A pond skimmer's mains cord leaves its plastic tub through a notch in the upper edge. This part holds the cord there, so that neither pull nor twist reaches the motor. Datum: the cord's axis and the tub's outer face.

- Cord: 6.8 mm across.
- Notch: 10.4 mm wide at its floor, which lies 5.2 mm below the axis and has R2 corners; open at the top, toward which each side leans out by 2.7°. The wall is 2 mm thick.
- Once closed, the edge of the upper housing lies 8 mm above the axis, about 3 mm outside the tub's face.
- A cable tie, 3.6 mm wide, will clamp the part onto the cord inside the tub.
- Someone may lift the skimmer by its cord: 20 N. The cord also gets twisted and bent at the exit.
- It drops in from above without tools.
- 30,000 a year; outdoors and wet.

A round neck would turn in the notch, so mine is square: 10.4 mm with R2 corners, which takes the cord's twist.

Flanges 15 mm across stand on both sides of the wall, 2.7 mm apart. When the cord is pulled, the inner one bears on three sides of the notch, about 48 mm², so 20 N make 0.4 MPa. That is little for EPDM. The outer flange is 3.5 mm thick and reaches under the housing's edge with 0.5 mm to spare, so the part can't climb out once the housings are shut.

Inside the tub a 5 mm collar gives the tie its place. The bore is 6.4 mm, and the tie adds the grip that rubber alone lacks. Outside, a sleeve tapers to 8.6 mm at 18 mm from the wall and spreads the bend. The part is pressed round a pin, parted along the cord.

The part in FreeCAD (millimetres):

```python
"""Strain relief. Along the cord, with z = 0 on the tub's outer face. Its square neck lies in the tub's notch, shut in by the upper housing's edge,
and leads the cord's twist into the tub; the inner flange does so with its pull."""

import FreeCAD as App
import Part
from FreeCAD import Vector

GRIP = 0.4  # interference of soft pieces in their seats, on the diameter
TUB_WALL = 2
CORD_D = 6.8
RELIEF_D, RELIEF_NECK_R, RELIEF_FLANGE_D, RELIEF_COLLAR, RELIEF_L = 10.4, 2, 15, 5, 18  # its strain relief
RELIEF_INNER_T = 2
RELIEF_OUTER_T = 3.5
RELIEF_GROOVE = (-TUB_WALL - 0.5, 0.2)  # from the tub's outer face


def turned(points):
    """A profile of (radius, height), revolved about z."""
    points = [Vector(x, 0, z) for x, z in points]
    face = Part.Face(Part.makePolygon(points + points[:1]))
    return face.revolve(Vector(0, 0, 0), Vector(0, 0, 1), 360)


r, flange, bore = RELIEF_D / 2, RELIEF_FLANGE_D / 2, (CORD_D - GRIP) / 2
inner, outer = RELIEF_GROOVE
back, front, end = inner - RELIEF_INNER_T, outer + RELIEF_OUTER_T, inner - RELIEF_INNER_T - RELIEF_COLLAR
relief = turned([(bore + 0.4, end), (r, end), (r, back), (flange, back), (flange, front),
                 (r, front), (bore + 1.1, RELIEF_L), (bore, RELIEF_L), (bore, end + 0.6)])

# the groove between the flanges, around the square neck
neck = Part.makeBox(RELIEF_D, RELIEF_D, outer - inner, Vector(-r, -r, inner))
corners = [e for e in neck.Edges if e.BoundBox.ZLength > (outer - inner) / 2]
neck = neck.makeFillet(RELIEF_NECK_R, corners)
groove = Part.makeCylinder(flange + 1, outer - inner, Vector(0, 0, inner)).cut(neck)

result = relief.cut(groove)
Part.show(result)
```
